- Ties the two side frames of a panel-washing robot together at mid-length, and carries the swivelling hose arm above it.
- Datum: the middle between the frames, at the part's top face.
- Frames: inner faces at 256 mm to each side, 8 mm thick, each with two 6.6 mm holes 28 mm apart along the robot, 7.5 mm below the top face.
- Above: a bracket lands on the top face, held by four M6 screws at 14 mm fore and aft and 54 mm to each side.
- Below: leads pass from 16 mm under the top face.
- Load: a hand leans with 150 N on the hose inlet, 500 mm from the swivel's axis, with the arm pointing any way.
- Wet, outdoors.
- 60 a year.

The load is a moment of 150 x 0.5 = 75 N m that can point any way. With the arm to the rear it twists the bar, and one central screw at each end would let the bar turn. Two M6 screws 28 mm apart share it at 75 / 2 / 0.028 = 1.3 kN each.

With the arm to the side the bar bends. The moment's share is 37.5 N m and the hand's own weight adds at most 19. Across the tapped holes, (40 - 12) x 15² / 6 = 1,050 mm3 remains, so the stress stays under 55 MPa.

That allows plain 40 x 15 flat bar in 6061-T6, which needs only sawing to 512 mm, then drilling and tapping in a jig. The 15 mm thickness leaves 4.5 mm of metal above and below the end threads and clears the leads; beside them, the 40 mm width leaves 3 mm. The end threads are 15 mm deep. The four upper ones go right through, so they drain. It is anodised with the threads masked.

The part in FreeCAD (millimetres):

```python
"""Middle crossmember. Two screws at each end take the twist of a load on the hose arm. The origin is the bar's centre, 7.5 below its top face"""

import FreeCAD as App
import Part
from FreeCAD import Vector

PITCH = {3: 0.5, 4: 0.7, 5: 0.8, 6: 1, 8: 1.25}
FRAME_IN = 256
CROSS_TAP_L = 15
MIDDLE_W, MIDDLE_T, MIDDLE_SCREWS_X = 40, 15, (-14, 14)  # the flat bar under the swivel
BRIDGE_SCREWS_Y = (-54, 54)


def at(x, y, z, way=(0, 0, 1)):
    """A place whose z axis points along way."""
    return App.Placement(Vector(x, y, z), App.Rotation(Vector(0, 0, 1), Vector(*way)))


def tap_drill(d, pitch):
    return round((d - pitch) * 20) / 20


def drilled_depth(depth, pitch):
    return depth + 1.5 * pitch + 0.2


def tapped(d, depth, pitch=None):
    """What a blind tapped hole takes away below z = 0: thread, tap drill and its point."""
    pitch = pitch or PITCH[d]
    core, floor = tap_drill(d, pitch), -drilled_depth(depth, pitch)
    thread = Part.makeCylinder(d / 2, depth + 1, Vector(0, 0, -depth))
    drill = Part.makeCylinder(core / 2, -depth - floor, Vector(0, 0, floor))
    point = Part.makeCone(0, core / 2, 0.3 * core, Vector(0, 0, floor - 0.3 * core))
    return thread.fuse(drill).fuse(point).removeSplitter()


BRIDGE_SCREWS = [(x, y) for x in MIDDLE_SCREWS_X for y in BRIDGE_SCREWS_Y]
CROSS_ENDS = [at(0, s * FRAME_IN, 0, (0, s, 0)) for s in (-1, 1)]
MIDDLE_ENDS = [at(x, 0, 0) * end for x in MIDDLE_SCREWS_X for end in CROSS_ENDS]

bar = Part.makeBox(MIDDLE_W, 2 * FRAME_IN, MIDDLE_T, Vector(-MIDDLE_W / 2, -FRAME_IN, -MIDDLE_T / 2))
for end in MIDDLE_ENDS:
    bar = bar.cut(tapped(6, CROSS_TAP_L).transformed(end.toMatrix()))
for x, y in BRIDGE_SCREWS:
    bar = bar.cut(Part.makeCylinder(6 / 2, MIDDLE_T + 2, Vector(x, y, -MIDDLE_T / 2 - 1)))

result = bar
Part.show(result)
```
